- Hard core of a floor robot's side brush. It passes the motor's torque to soft arms that are moulded round it.
- Datum: floor under the brush axis.
- Shaft, from above: hexagon 6.0 mm across flats from z 6.3 to 8.6, then 6.1 mm round. A pilot in its end takes a 2.2 mm screw from below, with a head 4.2 mm across and 1.8 mm high.
- Soft arms: thermoplastic elastomer, with a 20 mm round middle from z 3.1 to 8.6.
- The robot's belly lies at z 9. Nothing hard may hang below z 3.
- Torque 0.03 N m, 0.1 peak, at 150 rpm; hair, grit and damp.
- 120,000 a year; the brush is a wear part that users change.

The elastomer is not relied on to stick, so the hub has to hold it by shape. Four lugs, 3 mm wide and 1.8 mm thick, stand out to 8 mm radius from a 10 mm boss. At 0.1 N m each carries 0.1 / 0.0065 / 4 = 3.8 N over 5.4 mm², or 0.7 MPa on the soft side.

A hexagonal socket 2.3 mm deep takes the drive, so the screw only holds the brush up and cannot be wound loose by it. Between socket and boss 1.4 mm of wall remains at the corners.

From below, a 4.8 mm recess sinks the screw's head to about the hub's lower face. The web it clamps is 1.4 mm thick. Injection-moulded acetal is tough enough for these thin sections and does not mind damp.

CAD program (OpenSCAD, mm):

```openscad
// Brush hub.

$fn = 96;

SMALL = 2.2;
BRUSH_Z = 5.9;

BRUSH_HUB_Z = [BRUSH_Z - 2.8, BRUSH_Z + 2.7];

eps = 0.01;

module rod(d, z0, z1) {
    translate([0, 0, z0])
        cylinder(d = d, h = z1 - z0);
}

// A boss with four lugs that key it into the soft arms.
module brush_hub_form() {
    rod(10, BRUSH_HUB_Z[0], BRUSH_HUB_Z[1]);
    for (turn = [0, 90])
        rotate([0, 0, turn])
            translate([-8, -1.5, BRUSH_Z - 0.9])
                cube([16, 3, 1.8]);
}

module brush_hub() {
    low = BRUSH_HUB_Z[0];
    high = BRUSH_HUB_Z[1];

    difference() {
        brush_hub_form();

        // Hexagonal pocket
        translate([0, 0, BRUSH_Z + 0.4])
            cylinder(r = 3.6, h = high - BRUSH_Z - 0.4 + eps, $fn = 6);

        // Screw hole and the wider bore below it
        rod(SMALL + 0.2, low - eps, high + eps);
        rod(4.8, low - eps, BRUSH_Z - 1);
    }
}

brush_hub();
```
